Four of these carry a delivery robot's cabin above its base and leave room between for a scanner. Take the base deck's top as zero. The cabin floor's underside is at 92 mm. Both plates are 4.76 mm aluminium with a 9 mm hole on each spacer's axis, open from the far side. On the way up, the spacer passes two plastic covers through 21 mm holes.

The spacers stand in two pairs, 155 mm apart front to rear; those of the front pair are 140 mm apart, those of the rear pair 270 mm. The loaded cabin weighs about 40 kg, most of it on the front pair, and someone may shove its top with 100 N from any side, 668 mm above the cabin floor's underside. That makes up to 440 N of push or 310 N of pull on one spacer, with 25 N sideways. The air is indoor air. Yearly need: 8,000.

Length matters most here, because four spacers set the cabin level. Each is a piece of 19.05 mm bright bar, faced to 92 mm, so only the ends need cutting. The bar's own surface passes the 21 mm holes with 1 mm to spare all round.

Each end has a blind M8 thread, 18 mm deep, for a screw through the plate's 9 mm hole. The screw takes the 310 N pull. The broad end face takes the push and keeps the spacer upright under the sideways load.

Free-cutting steel suits a part that is all facing, drilling and tapping, and it gives strong threads. Zinc plating protects it. Chamfers of 0.5 mm break the edges and lead the screws in.

The part in CadQuery (millimetres):

```python
"""Cabin spacer."""

import math
import cadquery as cq

TAP_DRILL = {3: 2.5, 4: 3.3, 5: 4.2, 6: 5, 8: 6.8}
SPACER_D = 19.05
SPACER_L = 92


def slope(degrees):
    return math.tan(math.radians(degrees))


THREAD_DEPTH = {5: 17, 6: 14, 8: 18}  # of blind tapped holes
DRILL_PAST, LEAD_IN, DRILL_POINT = 4, 0.5, 118


def tapped(d):
    """A blind tapped hole, from its countersunk mouth at the origin up along z."""
    core, depth = TAP_DRILL[d] / 2, THREAD_DEPTH[d]
    tip = depth + DRILL_PAST + core / slope(DRILL_POINT / 2)
    return (
        cq.Workplane("XZ")
        .polyline([(0, 0), (d / 2 + LEAD_IN, 0), (d / 2, LEAD_IN), (d / 2, depth), (core, depth), (core, depth + DRILL_PAST), (0, tip)])
        .close()
        .revolve(360, (0, 0), (0, 1))
    )


def pillar(diameter, length, thread):
    hole = tapped(thread)
    return (
        cq.Workplane("XY")
        .circle(diameter / 2)
        .extrude(length)
        .edges("%CIRCLE")
        .chamfer(LEAD_IN)
        .cut(hole)
        .cut(hole.mirror("XY", (0, 0, length / 2)))
    )


def make_cabin_spacer():
    return pillar(SPACER_D, SPACER_L, 8)


result = make_cabin_spacer()
```
